This panel closes the front of a box round a pulse coil with an upright axis. Other panels and steel posts complete the box, and no metal ring may close round the coil.

Sizes count from the box's centreline and the deck's top.

- Room: 288 mm between the side panels, 117 mm from deck to top plate, and 7 mm from the posts' front faces to a guard, 152 mm wide and 45 mm high, fitted later.
- Fixing: M6 nuts in the posts at ±131 mm, 50 mm up, up to 0.7 mm off place.
- Two 10 mm water hoses pass at ±97 mm, 38 mm up.
- A terminal block 114 mm wide and 20 mm high passes out along the deck. Its two taped 2,000 V busbars reach 25 mm up. Further forward, block and cable cleats are 144 mm wide and 40 mm high, and are fitted before the panel.

A 12 mm test finger must reach nothing live. Dew is possible inside. The panel carries only knocks. Forty a year.

A metal panel would help to close a ring round the coil through the posts, and would put earth beside the busbars. I rout this one from 6 mm phenolic laminate, which insulates and needs no tooling at 40 a year. In the 7 mm of room, 6 mm leaves 1 mm to the guard.

The outline is 287 x 116 mm, 0.5 mm clear of its neighbours on every side.

The way out for the busbars is a notch, open at the bottom. The cleats are wider than the block behind them, so the panel can't pass over them from the front; it is lowered behind them instead. The notch is 118 mm wide, 2 mm clear of the block on each side, and its top is 28 mm above the deck, 3 mm over the tape. The guard covers it. Its upper corners have a 5 mm radius, because a router can't cut them square.

The hose holes are 11 mm: the hose slides through, and a 12 mm finger can't enter when it is out. The screw holes are 7.5 mm, which gives an M6 screw 0.75 mm each way for the welded posts.

CAD program (FreeCAD, mm):

```python
"""Front panel."""

import FreeCAD as App
import Part
from FreeCAD import Vector

CLEAR = {4: 4.5, 5: 5.5, 6: 7.5, 8: 9, 10: 11}  # M6 wide, for a welded frame
PANEL_T = 6
PANEL_GAP = 0.5
FRAME_W = 288
FRAME_H = 117
PANEL_SCREW_IN, PANEL_SCREW_H = 13, 50
HOSE_X = 97
HOSE_H = 38
HOSE_HOLE = 11
NOTCH_W, NOTCH_H, NOTCH_R = 118, 28, 5  # way out for the busbars and their block
END_PANEL_W, PANEL_H = FRAME_W - 2 * PANEL_GAP, FRAME_H - 2 * PANEL_GAP
SIDES = (-1, 1)
END_PANEL_HOLES = [(i * (FRAME_W / 2 - PANEL_SCREW_IN), PANEL_SCREW_H) for i in SIDES]
HOSE_HOLES = [(i * HOSE_X, HOSE_H) for i in SIDES]


def holes(d, points):
    return [Part.makeCylinder(d / 2, PANEL_T, Vector(x, y, 0)) for x, y in points]


panel = Part.makeBox(END_PANEL_W, PANEL_H, PANEL_T, Vector(-END_PANEL_W / 2, PANEL_GAP, 0))

notch = Part.makeBox(NOTCH_W, 2 * NOTCH_H, PANEL_T, Vector(-NOTCH_W / 2, -NOTCH_H, 0))
upright = [e for e in notch.Edges if abs(e.CenterOfMass.z - PANEL_T / 2) < 1e-6]
notch = notch.makeFillet(NOTCH_R, upright)

panel = panel.cut(notch)
for hole in holes(CLEAR[6], END_PANEL_HOLES) + holes(HOSE_HOLE, HOSE_HOLES):
    panel = panel.cut(hole)

result = panel
Part.show(result)
```
